- Keeps a pallet car's wheels from lifting off one rail while a load crosses the opposite end of its deck.
- Datum: the floor and the rail's centreline.
- The rail is an I-beam. Its top flange is 100 mm wide and 10 thick with its top 120 mm up, on a 6 mm web.
- It mounts on an upright frame face across the rail, with two 13.5 mm holes 90 mm outboard of the centreline, 256 and 300 mm up. A bend in the frame begins 326 mm up. Beside the holes a wheel housing's plate stands square to that face, from about 215 to 322 mm up, its outer side 58 mm outboard of the centreline.
- It must not touch the rail in normal running, and its gap must be settable on site.
- Load: 220 N upward steady; allow 1,000 N for a knock.
- Fitted after the car stands on its rails.
- 80 a year.

The claw has to reach down past the flange and hook under it, all in one upright plane. A flat L does this, laser-cut from 10 mm S355 without a bend.

Its shank is 56 mm wide and stops at 322 mm, below the frame's bend. The toe reaches to 25 mm from the rail's centreline, so 25 mm of it lies under the flange, with 22 mm left to the web. It stands 1.5 mm below the flange. That is clear in running, yet the wheels can barely rise.

The toe is 24 mm deep. A 1,000 N knock at its very tip gives 39 MPa at its root. Two upright slots for M12 bolts let the claw move 3 mm up or down to set the gap. Powder coating finishes it.

CAD program (OpenSCAD, mm):

```openscad
// Keeps the left wheels down while a pallet stands on the deck's right end; from the floor under its rail's centreline. Slots set its gap.
//
// Drawn lying flat: y is the height above the floor, and -x points outboard.

$fn = 96;

RAIL = 100;  // HEB 100 to EN 10365, as high as wide
RAIL_FLANGE = 10;
SOLE_T = 15;
GROUT_T = 5;
RAIL_FOOT = GROUT_T + SOLE_T;
RAIL_TOP = RAIL_FOOT + RAIL;
CLAW_X = 90;
CLAW_W = 56;
CLAW_T = 10;
CLAW_TOE_X = 25;
CLAW_TOE_H = 24;
CLAW_GAP = 1.5;
CLAW_BOLT_Z = [256, 300];
CLAW_SHIFT = 3;
CLAW_TOP = 322;
CLEAR = 13.5;  // M12

// Rounds outer and inner corners alike.
module rounded(r) {
    offset(r = r) offset(r = -2 * r) offset(delta = r) children();
}

module slot(shift, d) {
    hull()
        for (y = [-shift, shift])
            translate([0, y]) circle(d = d);
}

module claw() {
    back = -CLAW_X - CLAW_W / 2;
    front = -CLAW_X + CLAW_W / 2;
    toe = RAIL_TOP - RAIL_FLANGE - CLAW_GAP;

    linear_extrude(CLAW_T)
        difference() {
            rounded(CLAW_T / 2)
                polygon([
                    [back, CLAW_TOP],
                    [back, toe],
                    [back + CLAW_TOE_H, toe - CLAW_TOE_H],
                    [-CLAW_TOE_X, toe - CLAW_TOE_H],
                    [-CLAW_TOE_X, toe],
                    [front, toe],
                    [front, CLAW_TOP]
                ]);
            for (z = CLAW_BOLT_Z)
                translate([-CLAW_X, z]) slot(CLAW_SHIFT, CLEAR);
        }
}

claw();
```
